Two aerials have to be held at the tail of a quadcopter, where they take the knocks of rough landings. Datum: the deck's surface midway between two round standoffs, in mm.

- Standoffs: 5 across, 25 high, at 10.1 to either side, between the deck and a top plate. The mount is held by them alone.
- Video aerial: SMA socket, 1/4-36, for a 6.5 hole. The centre of its outer face lies 13 behind and 16.85 up, and it points back, 31° above level. The aerial is about 155 long and weighs 12 g. A thin coaxial lead comes to the socket from the front.
- Control aerial: a T-shaped dipole, its hub 37 long and 3.8 across at both ends, lying crosswise 28.5 behind and 3.8 up. Two collars on the hub, 4.6 across, measure 28.4 over their outer faces. Soft wires leave both ends, and a thin lead runs forward from the middle to a receiver on the deck. It may not turn or slide.
- 20,000 a year.

Hard landings can snap a stiff bracket or the aerial, so the mount is one soft TPU moulding that gives way and springs back.

Two sleeves, 7.8 across, slide over the standoffs and fill the 25 between the plates. Their bores are 5.05 at mid-height and widen toward both ends, because mould pins enter from above and below.

A hood with 2.5 mm walls, and a roof that thins to 2.0 toward the socket, bridges the sleeves. Its sloping back face carries the socket, and its open front lets the coaxial lead loop inside. The 6.5 hole slants across the mould's pull, so it is cut afterwards in a jig.

Struts run back to two closed rings, 33.2 apart, with braces up to the hood. Their bores of 3.6 squeeze the 3.8 hub, so it can't turn, and its collars lie 0.1 inside the rings, so it can't slide. The dipole's wires are threaded through while the struts spring apart. The mould parts at the rings' middle, 3.8 above the deck, and two side slides form their bores.

The part in FreeCAD (millimetres):

```python
"""Tail mount. Moulded in TPU. It slides over the tail standoffs; its hood holds the antenna's socket, and two closed rings on struts hold the dipole.
x points right, y forward and z up. The deck's surface midway between the standoffs is at (0, -121, 12.65)."""

import math
import FreeCAD as App
import Part
from FreeCAD import Vector

PLATE = 2.5
ARM = 6
BAY = 25
BUTTON_HEAD = 1.65
Z_BOTTOM = BUTTON_HEAD  # the craft rests on the heads of its screws
Z_ARM = Z_BOTTOM + PLATE
Z_DECK = Z_ARM + ARM
Z_BAY = Z_DECK + PLATE
Z_TOP = Z_BAY + BAY
TAIL_POST = (10.1, -121)
SLEEVE_D, SLEEVE_BORE, SLEEVE_LEAD, SLEEVE_DRAFT = 7.8, 5.05, 0.5, 0.6
HOOD_R, HOOD_Y, HOOD_FRONT, HOOD_EDGE, HOOD_DRAFT = 8.6, -129.6, -121.6, 3.2, 1.5
HOOD_TOP, HOOD_KNEE, HOOD_KNEE_R = 37.4, 4.9, 4  # the roof slopes from this height to this far above the socket
HOOD_OPENINGS = [(-127.8, 2.8), (-117.6, 14)]  # y and diameter: a hole in the roof, and the hollow in its front edge
HOOD_RIM = [(-141, 24.2), (-127.2, 21.1)]
STRUT, STRUT_EDGE, STRUT_END = 4.4, 1.4, (16.5, -147.2)
BRACE_FROM, BRACE_TO, BRACE_WIDE, BRACE_ARCH = (4, -132.3, 27.4), (15.4, -144.6, 18.2), 3.6, (4.2, 9.2)  # its ridge; where its underside leaves the rim and lands
SMA_AT, SMA_RISE, SMA_WALL, SMA_HOLE = Vector(0, -134, 29.5), 31, 2.5, 6.5  # SMA socket, 1/4-36
RING_X, RING_Y, RING_D, RING_WIDE = 16.6, -149.5, 7.6, 4.6
RING_HEIGHT = Z_BAY + RING_D / 2
RING_BORE_D = 3.6
RING_MOUTH = 5.2
RING_EDGE = 0.6
SIDES = (1, -1)
X, Y, Z = Vector(1, 0, 0), Vector(0, 1, 0), Vector(0, 0, 1)


def outline(corners, origin=Vector(0, 0, 0), x_dir=X, y_dir=Y):
    """A face from its corners, each (x, y) or (x, y, radius)."""
    spots, bends = [origin + x_dir * c[0] + y_dir * c[1] for c in corners], []
    for k, corner in enumerate(corners):
        here, radius = spots[k], corner[2] if len(corner) > 2 else 0
        back, on = (spots[k - 1] - here).normalize(), (spots[(k + 1) % len(spots)] - here).normalize()
        half = back.getAngle(on) / 2
        if radius:
            run = radius / math.tan(half)
            bends.append((here + back * run, here + (back + on).normalize() * (radius / math.sin(half) - radius), here + on * run))
        else:
            bends.append((here,))
    edges = []
    for bend, following in zip(bends, bends[1:] + bends[:1]):
        if len(bend) == 3:
            edges.append(Part.Arc(*bend).toShape())
        edges.append(Part.LineSegment(bend[-1], following[0]).toShape())
    return Part.Face(Part.Wire(edges))


def inset(corners, by):
    """The corners of an outline whose edges lie this far further in."""
    spots = [Vector(c[0], c[1], 0) for c in corners]
    sense, moved = math.copysign(1, sum(a.cross(b).z for a, b in zip(spots, spots[1:] + spots[:1]))), []
    for k, (_, _, *radius) in enumerate(corners):
        back, on = (spots[k] - spots[k - 1]).normalize(), (spots[(k + 1) % len(spots)] - spots[k]).normalize()
        at = spots[k] + Vector(0, 0, sense).cross(back + on) * (by / (1 + back.dot(on)))
        moved.append((at.x, at.y, *(r - by * sense * math.copysign(1, back.cross(on).z) for r in radius)))
    return moved


def drafted(corners, origin, high, angle):
    """A prism on a level plane whose walls lean in by the angle."""
    top = inset(corners, abs(high) * math.tan(math.radians(angle)))
    return Part.makeLoft([outline(c, origin + Z * z).OuterWire for z, c in ((0, corners), (high, top))], True, True)


def left(corners):
    return [(-c[0], *c[1:]) for c in corners]


def whole(half):
    """A symmetric outline from its right half; a plain point on the centre line drops out."""
    half = [c for c in half if c[0] or len(c) > 2]
    return half + [c for c in left(half)[::-1] if c[0]]


def along(pivot, heading, u, v=0):
    """The point u from the pivot along a heading, in degrees from x, and v to its left."""
    c, s = math.cos(math.radians(heading)), math.sin(math.radians(heading))
    return pivot[0] + u * c - v * s, pivot[1] + u * s + v * c


def at_x(a, b, x):
    return x, a[1] + (b[1] - a[1]) * (x - a[0]) / (b[0] - a[0])


def at_y(a, b, y):
    return a[0] + (b[0] - a[0]) * (y - a[1]) / (b[1] - a[1]), y


SMA_OUT = Vector(0, -math.cos(math.radians(SMA_RISE)), math.sin(math.radians(SMA_RISE)))
SMA_UP = SMA_OUT.cross(X)
TAIL_PARTING = Vector(0, 0, RING_HEIGHT)
STRUT_HEADING = math.degrees(math.atan2(STRUT_END[1] - TAIL_POST[1], STRUT_END[0] - TAIL_POST[0]))
BRACE_WAY = Vector(BRACE_TO[0] - BRACE_FROM[0], BRACE_TO[1] - BRACE_FROM[1], 0).normalize()
SHUT_OFF = 3  # degrees, where the mould's halves meet


def rail(start, end, section):
    """An upright section, from its right half, drawn out between two points."""
    way = end - start
    level = Vector(way.x, way.y, 0).normalize()
    return outline(whole(section), start, Z.cross(level), Z).extrude(way)


def across_tail(corners):
    """A side view, drawn out across the mount."""
    return outline(corners, Vector(-2 * RING_X, 0, 0), Y, Z).extrude(Vector(4 * RING_X, 0, 0))


def beyond_plane(at, normal):
    """A large block on the side of a plane that its normal points to."""
    block = Part.makeBox(200, 200, 100, Vector(-100, -100, 0))
    block.Placement = App.Placement(at, App.Rotation(Z, normal))
    return block


def hood(inside):
    """The bridge between the sleeves, round at the back, with a roof that slopes to the socket's face; or the room in it."""
    wall = SMA_WALL * inside
    r, top = HOOD_R - wall, HOOD_TOP - wall
    face_points = [SMA_AT - SMA_OUT * wall + SMA_UP * v for v in (HOOD_KNEE, -20)]
    knee, chin = [(p.y, p.z) for p in face_points]
    brow = HOOD_FRONT - (top - RING_HEIGHT) * math.tan(math.radians(SHUT_OFF)), top
    body = drafted(whole([(r, HOOD_FRONT + 1), (r, HOOD_Y - r, r - 0.5)]), TAIL_PARTING, BAY, HOOD_DRAFT)
    side_view = [brow, knee if inside else (*knee, HOOD_KNEE_R), chin, at_y(brow, (HOOD_FRONT, RING_HEIGHT), chin[1])]
    body = body.common(across_tail(side_view)).removeSplitter()
    if not inside:
        rim = [e for e in body.Edges if abs(e.CenterOfMass.x) > 2 and e.CenterOfMass.y < brow[0] - 0.5 and e.BoundBox.ZMin > RING_HEIGHT + 1]
        body = body.makeFillet(HOOD_EDGE, rim)
    return body


def arch():
    """The room under the hood's rim and the braces, between the struts."""
    edge = [along(TAIL_POST, STRUT_HEADING, u, -STRUT / 2 - 0.1) for u in (0, 1)]
    (back, _), (front, _) = HOOD_RIM
    start, end = [Vector(BRACE_FROM[0], BRACE_FROM[1], 0) + BRACE_WAY * s for s in BRACE_ARCH]
    rise = at_x(*HOOD_RIM, start.y)[1] - RING_HEIGHT
    room = drafted(whole([at_y(*edge, front + 2), at_y(*edge, back)]), TAIL_PARTING, BAY / 2, SHUT_OFF)
    room = room.common(across_tail([(back, RING_HEIGHT), *HOOD_RIM, (front + 1, RING_HEIGHT)]))
    for side in SIDES:
        normal = Vector(side * BRACE_WAY.x * rise, BRACE_WAY.y * rise, (end - start).Length)
        room = room.cut(beyond_plane(Vector(side * end.x, end.y, RING_HEIGHT), normal))
    return room.removeSplitter()


def ring_bore(beyond=0):
    """Along x through the right ring, with a wide mouth outside."""
    r, outer = RING_BORE_D / 2, RING_X + RING_WIDE / 2
    section = [(RING_X - RING_WIDE / 2, 0), (RING_X - RING_WIDE / 2, r), (outer - 1.4, r + 0.05), (outer - 0.8, RING_MOUTH / 2 - 0.1), (outer + beyond, RING_MOUTH / 2 + beyond / 8), (outer + beyond, 0)]
    centre = Vector(0, RING_Y, RING_HEIGHT)
    return outline(section, centre).revolve(centre, X, 360)


x, y = TAIL_POST
post = Vector(x, y, 0)
slope, half, brace = math.tan(math.radians(SLEEVE_DRAFT)), STRUT / 2, BRACE_WIDE / 2
r, bore, mouth = SLEEVE_D / 2, SLEEVE_BORE / 2, SLEEVE_BORE / 2 + slope * BAY / 2
ring_half, ring_r = RING_WIDE / 2, RING_D / 2

braces = [
    rail(*(Vector(side * p[0], p[1], p[2]) for p in (BRACE_FROM, BRACE_TO)), [(brace - 1, 0), (brace - 0.2, -1), (brace + 0.1, -BAY / 2)])
    for side in SIDES
]
bridge = hood(False).multiFuse(braces).removeSplitter()
bridge = bridge.cut(Part.makeBox(60, 60, RING_HEIGHT, Vector(-30, -160, 0)))
bridge = bridge.cut(arch()).cut(hood(True)).removeSplitter()
bridge = bridge.cut(Part.makeCylinder(SMA_HOLE / 2, SMA_WALL, SMA_AT, SMA_OUT * -1))
for at, d in HOOD_OPENINGS:
    bridge = bridge.cut(Part.makeCone(d / 2 - 0.1, d / 2 + 0.1, BAY / 4, Vector(0, at, Z_TOP - BAY / 4)))
bridge = bridge.removeSplitter()

sleeve = outline([(0, Z_BAY), (r - slope * (RING_HEIGHT - Z_BAY), Z_BAY), (r, RING_HEIGHT), (r - slope * (Z_TOP - RING_HEIGHT), Z_TOP), (0, Z_TOP)], post, X, Z).revolve(post, Z, 360)
strut = rail(Vector(x, y, RING_HEIGHT), Vector(*STRUT_END, RING_HEIGHT), [(half - STRUT_EDGE, half), (half, half - STRUT_EDGE), (half, STRUT_EDGE - half), (half - STRUT_EDGE, -half)])
ring_profile = outline(whole([(ring_half, 0), (ring_half, ring_r - RING_EDGE), (ring_half - RING_EDGE, ring_r)]), Vector(RING_X, RING_Y, RING_HEIGHT))
ring = ring_profile.revolve(Vector(0, RING_Y, RING_HEIGHT), X, 360)
leg = sleeve.fuse(strut).fuse(ring).removeSplitter()

sleeve_bore = outline([(0, Z_BAY), (mouth + SLEEVE_LEAD, Z_BAY), (mouth, Z_BAY + SLEEVE_LEAD), (bore, Z_BAY + BAY / 2), (mouth, Z_TOP), (0, Z_TOP)], post, X, Z).revolve(post, Z, 360)
bores = [sleeve_bore, ring_bore(1)]

mount = bridge.multiFuse([leg, leg.mirror(Vector(0, 0, 0), X)]).removeSplitter()
for tool in bores:
    mount = mount.cut(tool).cut(tool.mirror(Vector(0, 0, 0), X))

result = mount.removeSplitter()
Part.show(result)
```
